- Two a year are needed of this upper half of a buoy's 200 mm spherical hull.
- Datum: sphere's centre, z up, angles from +x.
- Lower half: 222 mm flange, eight M5 bolts on a 210 mm circle from 30°; lip 181 mm across, 4 mm high, with a 7 mm notch at 90°; O-ring on a 188 mm mean circle.
- Three solar panels tilted by 45°, facing −90°, 30° and 150°. Their frames are 76 mm square, 5 mm thick, with ears of 8.5 mm radius 40 mm either side of the middle. Each has two wires with a plug.
- Antenna gland on the axis: M25, 33 mm hexagon, 32 mm locknut.
- Antenna bracket at z 72: M3 on a 29 mm radius at −150°, −30°, 90°; 100 N downward.
- Air vent plug: 18 mm disc with a 12 × 4 mm blade, 14 mm long, carrying a membrane that must drain.
- Sea water to 5 m, rolling 15°.

Panels, antenna and vent each need their own face, so the dome is cut into three panel facets, three corner facets and a flat land for the gland. Sintered PA12 makes these and the inner air passage in one piece without a tool. It is sealed with epoxy and painted.

- **Panel pockets:** 5 mm deep with 0.4 mm of play, so the frames lie flush. A 4 mm floor remains. Four 1 mm pips set the sealant's thickness, and a 9 mm hole passes the plug.
- **Land:** 6 mm thick with a 25.5 mm hole. The 44 mm room below takes a socket for the locknut.
- **Bracket bosses:** three, 10 mm across, for heat-set inserts.
- **Air way:** a splayed port in the −150° facet opens into a 13 × 13 mm riser that climbs under the facet and drains back. The niche at its end is off centre, so the plug fits one way only.
- **Seam:** a 182 mm bore takes the lip. A 6 mm key picks the right one of eight bolt positions.

CAD program (FreeCAD, mm):

```python
"""Upper shell."""

import math
import FreeCAD as App
import Part
from FreeCAD import Vector

HULL_R = 100
UPPER_WALL = 4
FLANGE_D = 222
FLANGE_T = 5
SEAM_CHAMFER = 1.5
BOLT_CIRCLE_D = 210
BOLT_COUNT = 8
FIRST_BOLT = 30
BOLT_HOLE_D = 5.8  # ISO 273 coarse
LEAD_IN = 0.5
RIM_BORE_R = 91
RIM_H = 6
LIP_PLAY = 0.5
LIP_INNER_R = 88
LIP_H = 4
KEY_AZIMUTH = 90
KEY_W = 6
FACET_TILT = 45
FACET_DISTANCE = 79
FACET_WALL = 9  # from the facet's plane inward, panel pockets included
PANEL_AZIMUTHS = (-90, 30, 150)
CORNER_AZIMUTHS = (-150, -30, 90)
LAND_Z = 88
LAND_WALL = 6
TILT_SIN, TILT_COS = math.sin(math.radians(FACET_TILT)), math.cos(math.radians(FACET_TILT))
LAND_CORNER_R = 2 * (FACET_DISTANCE - LAND_Z * TILT_COS) / TILT_SIN
CORNER_DISTANCE = LAND_CORNER_R * TILT_SIN + LAND_Z * TILT_COS
FRAME_SIDE = 76
FRAME_T = 5
FRAME_PLAY = 0.4
EAR_R = 8.5
EAR_OFFSET = 40
PANEL_HOLE_D = 9  # passes the lead's plug
BED_T = 1  # elastic sealant under the panel
PIP_D = 3  # four pips on the pocket's floor keep the bed's thickness
PIP_PITCH = 58
PORT_AZIMUTH = -150
PORT_W = 15
PORT_TOP = -15.3
PORT_BOTTOM = -23
PORT_DEPTH = 5.5
PORT_SPLAY = 35  # of its cheeks
PORT_FALL = 6  # of its floor, outward
RISER_W = 13
RISER_DEPTHS = (2.5, 15.5)
RISER_WALL = 3
VENT_Y = 9  # the riser's end, up the slope
VENT_SEAT_D = 19
VENT_SEAT_DEPTH = 17
VENT_SOCKET_L = 4
MEMBRANE_T = 0.3
MEMBRANE_DEPTH = sum(RISER_DEPTHS) / 2
RETAINER_PLAY = 0.5
BLADE_T = 4
GLAND_HOLE_D = 25.5
LOCKNUT_ROOM_D = 44  # takes a 32 mm socket
BRACKET_Z = 72
BRACKET_SCREW_R = 29
BRACKET_BOSS_D = 10
DECK_HOLE_DEPTH = 7.5


def polar(radius, azimuth, z=0):
    return Vector(radius * math.cos(math.radians(azimuth)), radius * math.sin(math.radians(azimuth)), z)


def facet(azimuth, distance):
    """A sloping plane of the crown: x level, y up the slope, z outward."""
    normal = polar(TILT_SIN, azimuth, TILT_COS)
    level = polar(1, azimuth + 90)
    return App.Placement(normal * distance, App.Rotation(level, normal.cross(level), normal, "ZXY"))


def port_run(depth):
    """How far up the facet the port's floor and roof have come at that depth."""
    return depth / math.tan(math.radians(FACET_TILT - PORT_FALL))


BOLTS = [polar(BOLT_CIRCLE_D / 2, FIRST_BOLT + k * 360 / BOLT_COUNT) for k in range(BOLT_COUNT)]
BRACKET_SCREWS = [polar(BRACKET_SCREW_R, azimuth, BRACKET_Z) for azimuth in CORNER_AZIMUTHS]


def faceted_dome(radius, panel_distance, corner_distance, land_z):
    """Half a sphere, cut by the six facets and the land."""
    dome = Part.makeSphere(radius, Vector(0, 0, 0), Vector(0, 0, 1), 0, 90, 360)
    dome = dome.rotated(Vector(0, 0, 0), Vector(0, 0, 1), KEY_AZIMUTH)
    outside = Part.makeBox(4 * radius, 4 * radius, radius, Vector(-2 * radius, -2 * radius, 0))
    planes = [App.Placement(Vector(0, 0, land_z), App.Rotation())]
    planes += [facet(azimuth, panel_distance) for azimuth in PANEL_AZIMUTHS]
    planes += [facet(azimuth, corner_distance) for azimuth in CORNER_AZIMUTHS]
    for plane in planes:
        dome = dome.cut(outside.transformed(plane.toMatrix()))
    return dome


def riser_block(side, width):
    """A block in the port facet's frame, from its side view: (up the slope, outward)."""
    points = [Vector(-width / 2, y, z) for y, z in side]
    return Part.Face(Part.makePolygon(points + points[:1])).extrude(Vector(width, 0, 0))


def crown_room():
    """The dry room in the upper shell, less the rim, the backs of the panel pockets and the bosses of the antenna bracket and the vent."""
    radius = HULL_R - UPPER_WALL
    room = faceted_dome(radius, FACET_DISTANCE - UPPER_WALL, CORNER_DISTANCE - UPPER_WALL, LAND_Z - LAND_WALL)

    rim = [(RIM_BORE_R + LEAD_IN, 0), (HULL_R, 0), (HULL_R, RIM_H + HULL_R - RIM_BORE_R), (RIM_BORE_R, RIM_H), (RIM_BORE_R, LEAD_IN)]
    points = [Vector(0, r, z) for r, z in rim]
    profile = Part.Face(Part.makePolygon(points + points[:1]))
    room = room.cut(profile.revolve(Vector(0, 0, 0), Vector(0, 0, 1), 360))

    back = frame_outline(FRAME_PLAY + UPPER_WALL).extrude(Vector(0, 0, -FACET_WALL))
    # Above the ears the three backs run together, and leave no crevice for powder
    above = Part.makeBox(2 * HULL_R, HULL_R, FACET_WALL, Vector(-HULL_R, EAR_R + FACET_WALL, -FACET_WALL))
    back = back.fuse(above).removeSplitter()
    for azimuth in PANEL_AZIMUTHS:
        room = room.cut(back.transformed(facet(azimuth, FACET_DISTANCE).toMatrix()))

    room = room.fuse(Part.makeCylinder(LOCKNUT_ROOM_D / 2, LAND_Z - LAND_WALL)).removeSplitter()
    for screw in BRACKET_SCREWS:
        room = room.cut(Part.makeCylinder(BRACKET_BOSS_D / 2, LAND_Z - BRACKET_Z, screw))

    port = facet(PORT_AZIMUTH, CORNER_DISTANCE).toMatrix()
    boss_l = VENT_SEAT_DEPTH + VENT_SOCKET_L
    boss = Part.makeCylinder(VENT_SEAT_D / 2 + RISER_WALL, boss_l, Vector(0, VENT_Y, -boss_l))
    room = room.cut(boss.transformed(port))
    sill, depth = PORT_BOTTOM - RISER_WALL / math.sin(math.radians(FACET_TILT - PORT_FALL)), RISER_DEPTHS[1] + RISER_WALL
    riser = riser_block([(sill, 0), (sill + port_run(depth), -depth), (VENT_Y, -depth), (VENT_Y, 0)], RISER_W + 2 * RISER_WALL)
    room = room.cut(riser.transformed(port))
    return room.removeSplitter()


def blade_outline(width):
    """The round-topped blade of the vent retainer, or its niche, seen up the riser; the seat lies at y = 0."""
    r, y = width / 2, MEMBRANE_DEPTH - VENT_SEAT_DEPTH
    sides = Part.makePolygon([Vector(r, y, 0), Vector(r, 0, 0), Vector(-r, 0, 0), Vector(-r, y, 0)])
    top = Part.Arc(Vector(-r, y, 0), Vector(0, y - r, 0), Vector(r, y, 0)).toShape()
    return Part.Face(Part.Wire(sides.Edges + [top]))


def air_way():
    """The port with its splayed cheeks, the riser behind it, and the retainer's niche and seat."""
    roof, floor = RISER_DEPTHS

    points = []
    for depth, sides in ((-1, (-1, 1)), (PORT_DEPTH, (1, -1))):
        half = PORT_W / 2 - depth * math.tan(math.radians(PORT_SPLAY))
        points += [Vector(side * half, PORT_BOTTOM + port_run(depth), -depth) for side in sides]
    port_floor = Part.Face(Part.makePolygon(points + points[:1]))
    way = port_floor.extrude(Vector(0, PORT_TOP - PORT_BOTTOM, 0))

    riser = riser_block([
        (PORT_BOTTOM + port_run(PORT_DEPTH), -PORT_DEPTH),
        (PORT_BOTTOM + port_run(floor), -floor),
        (VENT_Y, -floor),
        (VENT_Y, -roof),
        (PORT_TOP + port_run(roof), -roof),
    ], RISER_W)
    way = way.fuse(riser).removeSplitter()

    # The niche lies off the seat's middle, so that the retainer goes in one way only
    niche = blade_outline(RISER_W).extrude(Vector(0, 0, BLADE_T + MEMBRANE_T + 2 * RETAINER_PLAY))
    start = Vector(0, VENT_Y - MEMBRANE_T - RETAINER_PLAY, -VENT_SEAT_DEPTH)
    niche = niche.transformed(App.Placement(start, App.Rotation(Vector(1, 0, 0), -90)).toMatrix())
    way = way.fuse(niche).removeSplitter()

    seat_l = VENT_SOCKET_L + 1
    seat = Part.makeCylinder(VENT_SEAT_D / 2, seat_l, Vector(0, VENT_Y, -VENT_SEAT_DEPTH - seat_l))
    way = way.fuse(seat).removeSplitter()
    return way.transformed(facet(PORT_AZIMUTH, CORNER_DISTANCE).toMatrix())


def frame_outline(play):
    half, r = FRAME_SIDE / 2 + play, EAR_R + play
    y = math.sqrt(r ** 2 - (half - EAR_OFFSET) ** 2)  # where the ears leave the sides
    tip = EAR_OFFSET + r
    right = Part.Arc(Vector(half, -y, 0), Vector(tip, 0, 0), Vector(half, y, 0)).toShape()
    upper = Part.makePolygon([Vector(half, y, 0), Vector(half, half, 0), Vector(-half, half, 0), Vector(-half, y, 0)])
    left = Part.Arc(Vector(-half, y, 0), Vector(-tip, 0, 0), Vector(-half, -y, 0)).toShape()
    lower = Part.makePolygon([Vector(-half, -y, 0), Vector(-half, -half, 0), Vector(half, -half, 0), Vector(half, -y, 0)])
    return Part.Face(Part.Wire([right] + upper.Edges + [left] + lower.Edges))


def insert_d(thread_d):
    return thread_d + 1


# The flange is wider than the shop's filament bed, so both shells are sintered nylon
dome, room = faceted_dome(HULL_R, FACET_DISTANCE, CORNER_DISTANCE, LAND_Z), crown_room()
panel_facets = [facet(azimuth, FACET_DISTANCE) for azimuth in PANEL_AZIMUTHS]
vent = air_way()

shell = Part.makeCylinder(FLANGE_D / 2, FLANGE_T).rotated(Vector(0, 0, 0), Vector(0, 0, 1), KEY_AZIMUTH)
shell = shell.makeChamfer(SEAM_CHAMFER, [e for e in shell.Edges if e.BoundBox.ZMax < FLANGE_T / 2])
shell = shell.fuse(dome).removeSplitter()
shell = shell.cut(room)

# The key that drops into the notch of the lower shell's lip
key = Part.makeBox(UPPER_WALL, KEY_W, LIP_H, Vector(LIP_INNER_R, -KEY_W / 2, LEAD_IN + LIP_PLAY))
shell = shell.fuse(key.rotated(Vector(0, 0, 0), Vector(0, 0, 1), KEY_AZIMUTH)).removeSplitter()

for bolt in BOLTS:
    shell = shell.cut(Part.makeCylinder(BOLT_HOLE_D / 2, 3 * FLANGE_T, bolt - Vector(0, 0, FLANGE_T)))

shell = shell.cut(Part.makeCylinder(GLAND_HOLE_D / 2, LAND_WALL + 2, Vector(0, 0, LAND_Z - LAND_WALL - 1)))
sink_r = GLAND_HOLE_D / 2 + LEAD_IN
shell = shell.cut(Part.makeCone(0, sink_r, sink_r, Vector(0, 0, LAND_Z - sink_r)))

for screw in BRACKET_SCREWS:
    shell = shell.cut(Part.makeCylinder(insert_d(3) / 2, DECK_HOLE_DEPTH, screw))

# Panel pockets, each with a hole for the lead and four pips
pocket = frame_outline(FRAME_PLAY).extrude(Vector(0, 0, -FRAME_T))
lead_hole = Part.makeCylinder(PANEL_HOLE_D / 2, FACET_WALL + 1, Vector(0, 0, -FACET_WALL - 1))
pips = [
    Part.makeCylinder(PIP_D / 2, BED_T, Vector(x, y, -FRAME_T))
    for x in (-PIP_PITCH / 2, PIP_PITCH / 2)
    for y in (-PIP_PITCH / 2, PIP_PITCH / 2)
]
for plane in panel_facets:
    matrix = plane.toMatrix()
    shell = shell.cut(pocket.transformed(matrix))
    shell = shell.cut(lead_hole.transformed(matrix))
    shell = shell.fuse([pip.transformed(matrix) for pip in pips])

shell = shell.cut(vent)

result = shell.removeSplitter()
Part.show(result)
```
